A robot's plastic lid turns on two friction hinges of 4.5 N m each. This part spreads a hinge's moment so that the plastic doesn't crack.

- Datum: x outward from the lid's middle, y rearward, z up from the tray's inner floor, on which the part lies.
- Hinge: two M4 screws come up through the tray at (44, 207) and (66, 207). No spanner reaches them from above.
- Lid screws, 3.5 mm, pass up at (160, 0) and (150, 160) into bosses that bear on the part.
- Room: a rib stands at x 181 and y 215, with a corner radius of 98.
- The other hinge is the mirror image.
- Dry, opened daily.
- 4,000 a year.

The hinge sits near the middle of the lid's rear edge, while the strong screws are out at the side. The plate is therefore an angle: one arm runs outward from the hinge, the other forward past both lid screws. Those are 160 mm apart, so 4.5 N m becomes only 28 N on each.

It is laser cut from 5 mm 5052 aluminium. The thickness gives the hinge's M4 screws seven turns of thread, so no nuts are needed where no spanner reaches. The lid's screws pass through 4.5 mm holes.

The moment twists the first arm, at about 18 MPa just beyond the hinge, and bends the second. At the rear lid screw about 35 mm of width is left beside the hole, which gives 31 MPa. Large radii join the arms and follow the tray's corner.

The plate is flat and tapped right through, so turned over it fits the other hinge. One cutting pattern serves both sides.

CAD program (CadQuery, mm):

```python
"""Lid backer. Lies in the lid's tray. A hinge is bolted to it through the tray, and it leads the hinge's moment to two of the lid's screws, 160 apart.."""

import cadquery as cq

CLEAR = {3: 3.4, 4: 4.5, 5: 5.5, 6: 6.6, 8: 9}
HINGE_X = 55
HINGE_HOLES = (-11, 11)
BRACKET_T = 5

HINGE_SCREWS = [(HINGE_X + u, 207) for u in HINGE_HOLES]
BACKED_SCREWS = [(160, 0), (150, 160)]

root, rear, (x, y) = HINGE_X - 18, HINGE_SCREWS[0][1] + 7, BACKED_SCREWS[0]
# corners (u, v, radius)
outline = [
    (root, rear, 3),
    (root, rear - 30, 6),
    (x - 24, rear - 38, 60),
    (x - 11, y - 10, 8),
    (x + 11, y - 10, 8),
    (x + 17, rear, 97),
]

backer = cq.Workplane("XY").polyline([(u, v) for u, v, _ in outline]).close().extrude(BRACKET_T)
for u, v, radius in outline:
    backer = backer.edges(cq.selectors.NearestToPointSelector((u, v, BRACKET_T / 2))).fillet(radius)

for d, points in ((4, HINGE_SCREWS), (CLEAR[4], BACKED_SCREWS)):
    backer = backer.faces(">Z").workplane(origin=(0, 0, 0)).pushPoints(points).hole(d)

result = backer
```
